Twelve cables rise through a fixed steel tube in the middle of a robot's waist. The tube is 42 mm in bore and 50 mm outside. Above it a split clamp, 60 mm in bore and 16 mm wide, turns with the upper part by ±170°. We need the piece that sits in this clamp. It has to grip every cable, so that the twist stays below it and no cable creeps, and to roof the tube against dust and drips. Its underside runs 1 mm above the tube's end.

The cables measure 9, 9 and 7 mm, and nine measure 5 mm. The bundle must still fit the tube's bore below. Make 300 a year.

Gripping twelve cables of three sizes with one clamp calls for something that flows a little under pressure. Silicone does, and it stays supple. The disc is cut 62 mm across for a 60 mm clamp, so closing the clamp presses each hole onto its cable. The holes are therefore cut to the cables' own diameters.

The three thick cables stand on a radius of 6.5 mm, the nine thin ones on 15.5 mm at every 40°, each thick one facing a gap between two thin ones. At least 2 mm of silicone is left between any two holes. The bundle is 36 mm across and passes the 42 mm tube.

The disc overhangs the 50 mm tube all round and so forms its roof. It is 6 mm thick and laser-cut from sheet. A mould would not pay for 300.

The part in build123d (millimetres):

```python
"""Loom seal."""

import math
from build123d import *

POSE = {"waist": 0, "shoulder": -61.5, "elbow": 60.5, "roll": 0, "bend": 72, "twist": 0}


def polar(radius, angle, centre=(0, 0)):
    return centre[0] + radius * math.cos(math.radians(angle)), centre[1] + radius * math.sin(math.radians(angle))


def arcs_of(corners, inset=0):
    """Start, middle and end of each corner's arc. Corners are (x, y, radius) of their centres, anticlockwise; a hollow one has a negative radius."""
    normals = [math.degrees(math.atan2(b[1] - a[1], b[0] - a[0]) - math.acos((a[2] - b[2]) / math.dist(a[:2], b[:2])))
               for a, b in zip(corners, [*corners[1:], corners[0]])]
    arcs = []
    for k, (x, y, radius) in enumerate(corners):
        start = normals[k - 1]
        sweep = (normals[k] - start) % 360 - (360 if radius < 0 else 0)
        arcs.append([polar(radius - inset, start + share * sweep, (x, y)) for share in (0, 0.5, 1)])
    return arcs


def outline(corners, inset=0, plane=Plane.XY):
    """A sketch of arcs joined by their tangents."""
    with BuildSketch(plane) as sketch:
        if len(corners) == 1:
            with Locations(corners[0][:2]):
                Circle(corners[0][2] - inset)
        else:
            arcs = arcs_of(corners, inset)
            with BuildLine():
                for k, arc in enumerate(arcs):
                    Line(arcs[k - 1][2], arc[0])
                    ThreePointArc(*arc)
            make_face()
    return sketch.sketch


def machine(cuts):
    """Takes the listed faces, bores and holes out of the part that is being built."""
    for feature in cuts:
        feature.cut()


THICK_CABLES = {("Waist", 0): 9, ("Shoulder", 0): 9, ("Elbow", 0): 7}
THIN_CABLES = [(joint.title(), k) for joint in POSE for k in (0, 1) if (joint.title(), k) not in THICK_CABLES]
LOOM = {**{name: (d, (6.5, 120 * k)) for k, (name, d) in enumerate(THICK_CABLES.items())}, **{name: (5, (15.5, 40 * k + 20)) for k, name in enumerate(THIN_CABLES)}}
LOOM_SEAL_D = 60
LOOM_SEAL_T = 6
LOOM_SEAL_SQUEEZE = 1


def blank(corners, *hole_sets, windows=()):
    """A flat outline with windows and sets of (diameter, points)."""
    with BuildSketch() as flat:
        add(outline(corners))
        for window in windows:
            add(outline(window), mode=Mode.SUBTRACT)
        for d, points in hole_sets:
            with Locations(points):
                Circle(d / 2, mode=Mode.SUBTRACT)
    return flat.sketch


flat = blank([(0, 0, LOOM_SEAL_D / 2 + LOOM_SEAL_SQUEEZE)], *[(d, [polar(*spot)]) for d, spot in LOOM.values()])
thickness = LOOM_SEAL_T
cuts = ()

with BuildPart() as piece:
    extrude(flat, thickness, dir=(0, 0, 1))
    machine(cuts)

result = piece.part
```
